In a transformer's oil gauge, a float hangs on a 4 mm aluminium stem and moves an indicator above it. This part guides the stem and stops it both ways. Heights are from a step in the steel gauge tube, positive upward.

- Below the step the tube's bore is 36 mm, above it 34.4 mm. The part goes in from below, against the step, and stays for good.
- The float's top must stop at -22 mm and the indicator's underside at 15 mm.
- The float is 22 mm in diameter and always hangs through a 32 mm port, which runs from -97 to -134 mm. It must not rub.
- A sight glass presses a seal, 34 x 28 mm, down on the part's upper face.
- A fault's surge of oil and gas passes through to a valve with a 22 mm port that lifts 5 mm. Leave about as much open area, also with the float at its upper stop.
- The float has only about 0.2 N to move with.
- 600 a year.

Stem play decides the length. The bore is 4.5 mm, loose enough for a 0.2 N float. Over a guide 37 mm long, that 0.5 mm of play lets the float swing 131 x 0.5 / 37 = 1.8 mm at the port's lower edge, and it has 5 mm. An 8 mm disc alone would let it swing 8 mm.

So a 10 mm hub runs through the disc, and its ends are the two stops: 15 mm above the step and 22 mm below it.

Six holes of 8.5 mm pass the surge. Together they open 340 mm², against π x 22 x 5 = 346 mm² at the lifted valve. The lower hub keeps the float 14 mm below them, so it can't cover them. They end just inside the seal's 28 mm bore.

The part is turned from S235 and drilled, then brazed into the steel tube. The glass pushes it away from the step, so the braze carries that load; the disc's 8 mm rim gives it 900 mm².

CAD program (FreeCAD, mm):

```python
"""Float guide; z = 0 is the disc's underside, 8 mm below the step in the tube."""

import math

import FreeCAD as App
import Part
from FreeCAD import Vector

BRAZE_GAP = 0.15
EDGE = 0.5
GUIDE_SEAT, GUIDE_T, GUIDE_H, GUIDE_STOP, GUIDE_HUB = 36, 8, 23, 14, 10
GUIDE_HOLES = (6, 9.5, 4.25)
STEM_D = 4


def outline(points):
    """A closed outline through (u, v) points."""
    corners = [Vector(u, 0, v) for u, v in points]
    return Part.Face(Part.makePolygon(corners + corners[:1]))


def flutes(count, centres, radius):
    """Circles evenly round the axis, for the oil holes."""
    faces = []
    for i in range(count):
        angle = 2 * math.pi * i / count
        centre = Vector(centres * math.cos(angle), centres * math.sin(angle), 0)
        faces.append(Part.Face(Part.Wire(Part.makeCircle(radius, centre))))
    return faces


# Brazed against the step in the tube; its lower hub stops the float well under the holes that a fault's surge passes
r, hub, bore = (GUIDE_SEAT - BRAZE_GAP) / 2, GUIDE_HUB / 2, STEM_D / 2 + 0.25
part = outline([(bore, -GUIDE_STOP), (hub - EDGE, -GUIDE_STOP), (hub, EDGE - GUIDE_STOP), (hub, 0), (r, 0), (r, GUIDE_T), (hub, GUIDE_T),
                (hub, GUIDE_H - EDGE), (hub - EDGE, GUIDE_H), (bore, GUIDE_H)]).revolve(Vector(0, 0, 0), Vector(0, 0, 1), 360)
part = part.cut([face.extrude(Vector(0, 0, GUIDE_T)) for face in flutes(*GUIDE_HOLES)])

result = part
Part.show(result)
```
